A chuck key for a small rotary table has a steel stem with a hole across it. This part goes through the hole and is what the user's hands turn.

- Stem: 16 mm in diameter. The cross hole is 8.00 mm, straight for the middle 11 mm and flared to both sides.
- The part must stay centred in the stem without screws or loose pieces.
- Torque on the key is 20 N m. Users pull with both hands, or sometimes with one hand at one end.
- With the chuck facing up, the stem is level, 81.5 mm above the milling machine's table, and the part must turn full circle without touching that table.
- Bare hands, coolant and chips; it gets dropped.
- Quantity: 1,500 a year.

A plain round bar, 130 mm long, does the whole job. Two hands at its ends make 20 N m with 20 / 0.13 = 154 N each. Each end swings 65 mm from the stem's axis and clears the machine's table by 16.5 mm.

The bar is 8.04 mm in diameter, 0.04 mm larger than the hole, so the press fit alone keeps it centred. Half its length has to pass through the hole during pressing, so it is ground to one size from end to end, on a centreless grinder.

One hand at one end is the worst case: 20 / 0.065 = 308 N. Where the bar enters the straight part of the hole, 59.5 mm from that end, the bending stress is 308 x 59.5 / 51 = 360 MPa. That is about where untreated C45 yields, so the bar is hardened to 42 HRC.

Both ends are faced on the lathe with 1 mm chamfers, which start the bar in the hole and spare the hands.

CAD program (CadQuery, mm):

```python
"""Key bar."""

import cadquery as cq

PRESS = 0.04
BIG_EDGE = 1
BAR_D = 8
BAR_L = 130

result = (
    cq.Workplane("XY")
    .cylinder(BAR_L, (BAR_D + PRESS) / 2)
    .edges("%CIRCLE")
    .chamfer(BIG_EDGE)
)
```
